Coolant spray must not reach the encoder at the rear of a servo motor. This part seals the joint between the motor's flat rear shield and the round cover over the encoder. All diameters are about the shaft axis.

- Shield: machined flat, with a raised round pilot 87 mm across and 3 mm high. The cover's lugs centre on that pilot, so at least 1.5 mm of it must stay above the seal.
- Cover: a flat rim from 102 to 114.6 mm in diameter, narrowed to 3 mm of width at two places near the top and widened inward to 87.6 mm at four lugs.
- Four M3 screws pull the joint together, on a 104 mm circle on the diagonals. They pass through the sealing area, and no metal stop limits the squeeze.
- Oil mist and coolant outside; about 100 °C at full load.
- The joint is opened for service.
- One a motor, 3,000 a year.

Only four M3 screws close a joint more than 100 mm across, so the seal has to be soft. It is a flat ring of nitrile rubber, 50 Shore A, which resists oil and coolant. At 100 °C nitrile is near its limit, so the gasket should be renewed whenever the cover is opened.

The ring is 1 mm thick and meant to be squeezed to 0.8 mm. That leaves 2.2 mm of the pilot for the cover's lugs. Its bore of 87.5 mm drops over the pilot with 0.25 mm all round, which centres it during assembly. The outside is 114 mm, so it stays just inside the cover's rim.

Four 3.4 mm holes let the screws through. At the lugs the rubber lies on all sides of each hole, and so also seals against water that creeps along a screw. A steel-rule die cuts ring and holes from sheet, and no mould is needed.

The part in FreeCAD (millimetres):

```python
"""Cover gasket."""

import math
import FreeCAD as App
import Part
from FreeCAD import Vector

DIAGONALS = (45, 135, 225, 315)
CLEAR = {2: 2.2, 3: 3.4, 4: 4.5, 5: 5.5, 8: 9}
COVER_PILOT_D = 87
GASKET_T = 1
COVER_CIRCLE = 104


def polar(radius, angle):
    return radius * math.cos(math.radians(angle)), radius * math.sin(math.radians(angle))


def on_circle(diameter, angles):
    return [polar(diameter / 2, a) for a in angles]


def make_ring(bore, outside, height):
    ring = Part.makeCylinder(outside / 2, height)
    return ring.cut(Part.makeCylinder(bore / 2, height + 2, Vector(0, 0, -1)))


COVER_GASKET_D = 114
COVER_GASKET_BORE = COVER_PILOT_D + 0.5

gasket = make_ring(COVER_GASKET_BORE, COVER_GASKET_D, GASKET_T)
holes = [
    Part.makeCylinder(CLEAR[3] / 2, GASKET_T + 2, Vector(x, y, -1))
    for x, y in on_circle(COVER_CIRCLE, DIAGONALS)
]
gasket = gasket.cut(holes)

result = gasket
Part.show(result)
```
